This is the top deck of the drone's body. It ties four arm roots together and carries the electronics. The datum is the aircraft's centre, y fore and aft.

- Arms lie at 45° to the axes. Their M4 clamp screws are 88, 118, 148 and 178 mm out along each arm, 24 mm to either side.
- M4 posts stand at (±50, ±130) below and (±38, ±112) above.
- An eight-sided circuit board, 140 mm across flats, must lift out through the middle. The cover over it has M3 screws at (±22, ±78).
- Taped on top: a radio, 50 x 68 at (-109, 0); two modules, 44 x 30 at (107, ±20); two round receivers, 50 mm, at (0, ±161); a hub, 60 x 45 at (0, 108).
- The canopy leaves 316 x 390 mm, cut off at 190 mm from the centre on the diagonals.

At full thrust each arm pushes about 6.5 kN into the plate, along the arm. We build 120 a year.

All the features go straight through a flat sheet, so it is laser-cut from 3 mm 7075. The cover's four M3 threads are cut afterwards, in a jig, and the rim is broken on the mill.

The opening is an octagon 144 mm across flats, 2 mm clear of the board all round. It takes away the middle of the plate, so the arms' push has to run round it. The narrowest place is beside the opening, where 65 mm remains on each side. Two arms together send 2 x 6.5 x 0.707 = 9.2 kN across that line, over 390 mm², which is 24 MPa on average.

The equipment sets the outline. The sides stand at 137 mm, just beyond the radio's edge at 134; the ends stand at 187 mm, just beyond the receivers at 186. The corners run out to 152 mm to surround the outer clamp screws, and stay within the canopy.

The model, in build123d:

```python
"""Upper plate."""

import math
from build123d import *

CLEAR = {2: 2.4, 3: 3.4, 4: 4.5, 6: 6.6}  # clearance holes
ARM_ANGLES = (-45, 45, 135, -135)  # front right, rear right, rear left, front left
PLATE_T = 3
CLAMP_AT, CLAMP_PITCH, CLAMP_BOLT = (103, 163), 30, 24  # the screws stand along the arm, and off its axis
CLAMP_RS = [r + k * CLAMP_PITCH / 2 for r in CLAMP_AT for k in (-1, 1)]
SPACER_AT = (50, 130)
DECK_CORNERS = ((28, 187), (28, 143), (110, 152), (152, 110), (137, 50))
BOARD_AF = 140
HATCH_AF = BOARD_AF + 4
HATCH_SCREW = (22, 78)
POST_AT = (38, 112)
BOTH = (1, -1)


def corners(x, y):
    return [(i * x, k * y) for i in BOTH for k in BOTH]


def turned(x, y, angle):
    c, s = math.cos(math.radians(angle)), math.sin(math.radians(angle))
    return x * c - y * s, x * s + y * c


def clamp_bolts():
    return [turned(r, k * CLAMP_BOLT, a) for a in ARM_ANGLES for r in CLAMP_RS for k in BOTH]


def hatch_outline(lap=0):
    with BuildSketch() as outline:
        RegularPolygon(HATCH_AF / 2 + lap, 8, major_radius=False, rotation=22.5)
        fillet(outline.vertices(), 6)
    return outline.sketch


quarter = list(DECK_CORNERS)
half = quarter + [(x, -y) for x, y in quarter[::-1]]
with BuildPart() as plate:
    with BuildSketch() as flat:
        Polygon(*([(-x, y) for x, y in half] + half[::-1]), align=None)
        fillet(flat.vertices(), 6)
        with Locations(*clamp_bolts(), *corners(*SPACER_AT), *corners(*POST_AT)):
            Circle(CLEAR[4] / 2, mode=Mode.SUBTRACT)
        with Locations(*corners(*HATCH_SCREW)):
            Circle(1.5, mode=Mode.SUBTRACT)
        add(hatch_outline(), mode=Mode.SUBTRACT)
    extrude(amount=PLATE_T)

result = plate.part
```
